Two equal pulleys link the wrist's pitch motor to its reducer, one to one; design one piece for both places. At two an arm we use 600 a year.

The shafts are 135 mm apart, 8 mm in diameter, each with a flat 0.5 mm deep. The reducer's shaft offers only 9 mm of length. The belt is HTD 3M, 6 mm wide, 360 mm long. Where it passes the reducer, screw heads of 5.5 mm stand in its plane: one on the line between the shafts, its neighbours 24.4 mm to either side of that line. The belt has to run between them. The second pulley is mounted the other way round.

Peak torque is 0.7 N m, top speed 5,000 rpm. The space is closed and dry.

The belt's length settles the size: 360 − 2 × 135 = 90 mm round each pulley, or 30 teeth. The belt's back then runs 15.1 mm off the centre line. The outer screw heads begin at 21.7 mm, so 6.5 mm stays free, and the middle head stands well inside.

The belt pulls with 0.7 / 0.0143 = 49 N at the peak, which is light for 6061. The pulley is turned and grooved from bar.

The toothed part is 7 mm wide for a 6 mm belt. There is one flange, 32 mm in diameter and 1 mm thick. As the two pulleys face opposite ways, one flange holds the belt on each side, and each piece has an open end for the groove cutter. The total of 8 mm fits the short shaft.

That leaves no room for a hub, so an M3 set screw enters through the root of a groove and bears on the flat.

The model, in CadQuery:

```python
"""J5 pulley."""

from math import pi
import cadquery as cq

SHAFT_D = 8
BELT_PITCH = 3
PULLEY_W = 7
PULLEY_FLANGE = 1
PULLEY_GROOVE = 2
J5_TEETH = 30


def pulley_radius(teeth):
    return round(teeth * BELT_PITCH / 2 / pi - 0.38, 2)


def pulley_grooves(teeth):
    """Diameter and places of the round roots, and of the wider cuts that ease the tips."""
    tip = pulley_radius(teeth)
    return (PULLEY_GROOVE, tip - 0.2), (PULLEY_GROOVE + 1, tip + 1)


teeth = J5_TEETH
bore_d = SHAFT_D
collar = PULLEY_FLANGE
screw_z = PULLEY_W / 2
tip = pulley_radius(teeth)

part = (
    cq.Workplane("XY")
    .workplane(offset=-collar)
    .circle(round(tip + 1.8))
    .extrude(collar)
    .faces(">Z")
    .workplane()
    .circle(tip)
    .extrude(PULLEY_W)
    .faces(">Z")
    .workplane()
    .hole(bore_d)
    .edges(cq.selectors.RadiusNthSelector(0))
    .chamfer(0.3)
)

for d, r in pulley_grooves(teeth):
    part = part.cut(
        cq.Workplane("XY").polarArray(r, 0, 360, teeth).circle(d / 2).extrude(PULLEY_W)
    )

part = part.cut(cq.Workplane("YZ", origin=(0, 0, screw_z)).circle(3 / 2).extrude(25))

result = part
```
